Each front arm of a small drone ends in a round motor pod and stands on one leg. We need 120,000 legs a year. Datum: centre of the pod's underside, x outward along the arm, z up.
- Ground: z −40.
- Pod: open below, bore Ø19.8, ceiling at z 6.8; a 1.8 wide slot through the wall at its outward end.
- Two 1.4 mm screws come in through the pod's wall at ±45° to x, z 3.7, each shifted 1.3 sideways away from the x axis. The pod's inner seats are 8.05 from the centre and come down to z 1.
- A third screw comes from below at x −8.1 and also clamps the end of a cover at z 1.5.
- Air must reach the pod at (−1.3, ±6.7).
- Hard landing: 10 N at the foot, upward or sideways.

Sideways is the bad direction: 10 N at the foot puts 400 N mm on the top of the leg. A hollow section 13.4 × 8 mm with 0.9 mm walls has a modulus of about 56 mm³ across its thin side, so the stress is 7 MPa. ABS takes that easily. The bending fades toward the ground, so the leg tapers to 6.6 × 5 mm.

It is cored from the top, which keeps the wall even and leaves a closed foot.

A 1 mm flange, Ø19.5, fits inside the pod's bore, bears on the lower ends of the seats and so squares the leg up. Two blocks above it end 0.05 mm short of the pod's seats and take the side screws in 1.1 mm holes. They need two slides in the mould. A Ø4 boss, 1.5 mm high, meets the cover's end, so the third screw clamps both.

The flange has two Ø3.8 air holes, and a tab that enters the pod's slot and stops the leg from turning.

The part in build123d (millimetres):

```python
"""Front leg."""

import math
from collections import namedtuple
from build123d import *

WALL = 1.0
PILOT = {1.4: 1.1, 1.7: 1.3, 2: 1.55}  # for thread-forming screws
CLEAR = {1.4: 1.6, 1.6: 1.8, 1.7: 2.0, 2: 2.3}
Stub = namedtuple("Stub", "x y top angle arm fold root rotor stow")  # rotor, stow: the blades' heading in flight and when folded
FRONT = Stub(x=56.8, y=-50.8, top=52, angle=-30, arm=-26, fold=128, root=31.5, rotor=51, stow=86)
ARM_H = 10.5
FLANGE_SCREW_X = -8.1
POD_R = 11
POD_H = 12
POD_BORE = 19.8
SIDE_SCREW_Z, SIDE_SCREW_SEAT, SIDE_SCREW_OFFSET = -8.3, 9.1, 1.3
SIDE_SCREW_ANGLE = 45  # the two stand square to each other, for the mould's slides
GUARD_SLOT_W = 1.8
LEG_TOP = [(3.2, -4, 0.4), (6.7, -1, 0.4), (6.7, 1, 0.4), (3.2, 4, 0.4)]
LEG_FOOT = [(1.6, -2.5, 0.4), (3.3, -0.8, 0.4), (3.3, 0.8, 0.4), (1.6, 2.5, 0.4)]
LEG_WALL = 0.9
FLANGE_FLAT = 9.2  # room for the leg's gate
POD_VENT_D, POD_VENTS = 3.8, [(-1.3, -6.7), (-1.3, 6.7)]  # air holes in the flange
CUT = Mode.SUBTRACT


def polar(r, angle, about=(0, 0)):
    return (about[0] + r * math.cos(math.radians(angle)), about[1] + r * math.sin(math.radians(angle)))


def mirrored(half):
    """Corners of the right side, followed by those of the left."""
    return [*half, *[(-x, *rest) for x, *rest in reversed(half) if x]]


def shrunk(corners, by):
    """Anticlockwise corners with every edge moved in; by is one size, or one for the edge before each corner."""
    count = len(corners)
    steps = by if isinstance(by, list) else [by] * count
    points = [Vector(c[0], c[1]) for c in corners]
    moved = []
    for k, corner in enumerate(corners):
        a, b = (points[k] - points[k - 1]).normalized(), (points[(k + 1) % count] - points[k]).normalized()
        turn = a.cross(b).Z
        p = points[k] + (b * steps[k] - a * steps[(k + 1) % count]) / turn
        r = corner[2] if len(corner) > 2 else 0
        moved.append((p.X, p.Y, r and max(r - math.copysign(1, turn) * min(steps[k], steps[(k + 1) % count]), 0.3)))
    return moved


def outline(corners):
    """A polygon whose corners (x, y, radius) are rounded."""
    points = [Vector(c[0], c[1]) for c in corners]
    with BuildSketch() as sketch:
        with BuildLine():
            ends = []
            for k, corner in enumerate(corners):
                p, r = points[k], corner[2] if len(corner) > 2 else 0
                a, b = (points[k - 1] - p).normalized(), (points[(k + 1) % len(points)] - p).normalized()
                half = math.radians(a.get_angle(b)) / 2
                ends.append((p + a * (r / math.tan(half)), p + b * (r / math.tan(half))))
                if r:
                    ThreePointArc(ends[-1][0], p + (a + b).normalized() * (r / math.sin(half) - r), ends[-1][1])
            for k in range(len(ends)):
                if (ends[k][0] - ends[k - 1][1]).length > 1e-6:
                    Line(ends[k - 1][1], ends[k][0])
        make_face()
    return sketch.sketch


def rect(x0, x1, y0, y1, r=0):
    return outline([(x0, y0, r), (x1, y0, r), (x1, y1, r), (x0, y1, r)])


def discs(d, places=((0, 0),)):
    with BuildSketch() as sketch:
        with Locations(*places):
            Circle(d / 2)
    return sketch.sketch


def pad(sketch, start, end, draft=0, mode=Mode.ADD, plane=Plane.XY):
    """Extrudes a sketch between two heights above a plane; it narrows towards the end by the draft."""
    faces = [f if f.normal_at().Z > 0 else -f for f in sketch.faces()]
    prism = extrude(faces, abs(end - start), dir=(0, 0, 1), taper=draft, mode=Mode.PRIVATE)
    add(plane.offset(start) * (prism if end > start else prism.mirror(Plane.XY)), mode=mode)


def pins(d, places, start, end, draft=0, mode=Mode.ADD, plane=Plane.XY):
    """Round bosses or holes, d across at the start."""
    tip = d / 2 - abs(end - start) * math.tan(math.radians(draft))
    turned([(0, start), (d / 2, start), (tip, end), (0, end)], places, mode, plane)


def turned(profile, places=((0, 0),), mode=Mode.ADD, plane=Plane.XY):
    """Revolves a profile of (radius, height) about each place."""
    solid = revolve(Plane.XZ * outline(profile), Axis.Z, mode=Mode.PRIVATE)
    add([plane * Pos(*p) * solid for p in places], mode=mode)


def radial(angle, about=(0, 0)):
    """An upright plane that faces outward at that angle; its y is the height."""
    return Plane((*about, 0), x_dir=(*polar(1, angle + 90), 0), z_dir=(*polar(1, angle), 0))


SIDE_SCREWS = [(side * SIDE_SCREW_ANGLE, side * SIDE_SCREW_OFFSET) for side in (1, -1)]


def leg_sections(length, inset, top, bottom):
    """Sections of a leg at two heights under the pod."""
    sections = []
    for z in (top, bottom):
        share = -z / length
        half = [tuple(a + (b - a) * share for a, b in zip(p, q)) for p, q in zip(LEG_TOP, LEG_FOOT)]
        sections.append(Pos(Z=z) * outline(shrunk(mirrored(half), inset)))
    return sections


length = FRONT.top - POD_H

axis = SIDE_SCREW_Z + POD_H
with BuildPart() as part:
    loft(leg_sections(length, 0, 0, 1 - length), ruled=True)
    loft([leg_sections(length, 0, 0, 1 - length)[1], leg_sections(length, 0.6, 0, -length)[1]], ruled=True)
    flange = discs(POD_BORE - 0.3) - discs(POD_VENT_D, POD_VENTS) - Rot(Z=180 - SIDE_SCREW_ANGLE) * rect(FLANGE_FLAT, POD_R, -5, 5)
    pad(flange + rect(0, POD_R - 0.3, -GUARD_SLOT_W / 2 + 0.15, GUARD_SLOT_W / 2 - 0.15), 0, WALL)
    pins(4, [(FLANGE_SCREW_X, 0)], 0, POD_H - ARM_H)  # one screw clamps the flange and the arm cover's end
    pins(CLEAR[1.4], [(FLANGE_SCREW_X, 0)], 0, POD_H - ARM_H, mode=CUT)
    loft(leg_sections(length, LEG_WALL, WALL, 1.6 - length), ruled=True, mode=CUT)
    for angle, offset in SIDE_SCREWS:
        pad(Rot(Z=angle) * rect(4.8, SIDE_SCREW_SEAT - WALL - 0.1, offset - 1.6, offset + 1.6), WALL, axis + 1.6, 0.5)
        pins(PILOT[1.4], [(offset, axis)], 4, POD_R, mode=CUT, plane=radial(angle))

result = part.part
```
